At the top of its stroke, a robot's lifting ram ends against a rubber-like buffer. The buffer needs a face to strike on the carriage.
- The only support is the lower edge of an upright aluminium plate, 25 mm thick.
- The buffer is 63 mm across. It rises with its axis in the plate's front face, so half of it would miss the edge.
- It absorbs 280 J in 33 mm, and bulges as it does so.
- The pad may take up to 25 mm of height between edge and buffer.
- The ram's two guide rails run up and down 11 mm behind the plate's rear face.
- 40 a year; oil mist.

The pad has to carry the half of the buffer that hangs in front of the plate. The mean force is 280 / 0.033 = 8.5 kN, and about 17 kN at the end if it rises evenly. Half of that acts 13 mm before the plate: 8,500 × 13.4 / (63 × 20² / 6) = 27 MPa in a 20 mm thick pad, which is low for 6061-T6.

At 66 mm deep, the pad covers the buffer's whole face before it bulges. It reaches 8 mm behind the plate, which leaves 3 mm to the rails, so it must not be made deeper to the rear. Since the buffer is centred on the plate's front face, its rear half presses the pad home and the screws are barely loaded.

Two M8 screws enter the middle of the plate's edge, 12.5 mm behind the pad's centre line. They stand 150 mm apart, so their heads clear the bulging buffer. The pad is sawn from 20 mm plate to 180 × 66 mm, drilled in a jig and painted.

CAD program (build123d, mm):

```python
"""Striker pad."""

from dataclasses import dataclass, replace
from build123d import *

UP = (0, 0, 1)
RIGHT = (1, 0, 0)
REAR = (0, 1, 0)
ON_BASE = (Align.CENTER, Align.CENTER, Align.MIN)
CLEARANCE = {4: 4.5, 5: 5.5, 6: 6.6, 8: 9, 10: 11, 12: 13.5, 16: 17.5, 20: 22}  # ISO 273 medium
PLATE_T = 25
BACK_Y = 235
BACK_MID = BACK_Y - PLATE_T / 2
STRIKER, STRIKER_SCREWS = (180, 66, 20), 150  # under the back plate, for the whole face of the foot buffer
FOOT_BUFFER_Y = 210


@dataclass(frozen=True)
class Bore:
    """A machined hole. With a pitch it is tapped; with fit it is reamed or bored; sink is a countersink's diameter."""
    at: tuple
    along: tuple
    d: float
    depth: float
    blind: bool = False
    pitch: float = 0
    fit: bool = False
    sink: float = 0

    @property
    def drill_d(self):
        return round(self.d - self.pitch - (0.3 if self.fit else 0) + 0.001, 1)

    @property
    def drill_depth(self):
        return self.depth + 3 * self.pitch + (2 if self.fit else 0)

    @property
    def point(self):
        return 0.3 * self.drill_d if self.drill_d <= 25 else 0


def aim(origin, way):
    """A place whose own z points this way."""
    return Plane(origin, REAR if abs(Vector(way).X) > 0.9 else RIGHT, way).location


def row(count, pitch):
    return [(k - (count - 1) / 2) * pitch for k in range(count)]


def clear(points, along, screw, depth, sunk=False):
    """Clearance holes; a countersink takes an ISO 10642 head."""
    return [Bore(p, along, CLEARANCE[screw], depth, sink=2.24 * screw if sunk else 0) for p in points]


STRIKER_HOLES = clear([(x, BACK_MID - FOOT_BUFFER_Y, 0) for x in row(2, STRIKER_SCREWS)], UP, 8, STRIKER[2])


def drill(holes):
    """Cuts these holes in the part that is being built. A blind hole ends in its drill's point."""
    kinds = {}
    for h in holes:
        kinds.setdefault(replace(h, at=None, along=None), []).append(aim(h.at, h.along))
    for h, places in kinds.items():
        with Locations(*places):
            Cylinder(h.d / 2, h.depth, align=ON_BASE, mode=Mode.SUBTRACT)
            if h.sink:
                Cone(h.sink / 2, h.d / 2, (h.sink - h.d) / 2, align=ON_BASE, mode=Mode.SUBTRACT)
            if h.blind:
                Cylinder(h.drill_d / 2, h.drill_depth, align=ON_BASE, mode=Mode.SUBTRACT)
            if h.blind and h.point:
                with Locations((0, 0, h.drill_depth)):
                    Cone(h.drill_d / 2, 0, h.point, align=ON_BASE, mode=Mode.SUBTRACT)


size = STRIKER
holes = STRIKER_HOLES
r = 0
opening = 0

with BuildPart() as piece:
    with BuildSketch():
        RectangleRounded(size[0], size[1], r) if r else Rectangle(size[0], size[1])
        if opening:
            Circle(opening / 2, mode=Mode.SUBTRACT)
    extrude(amount=size[2])
    drill(holes)

result = piece.part
```
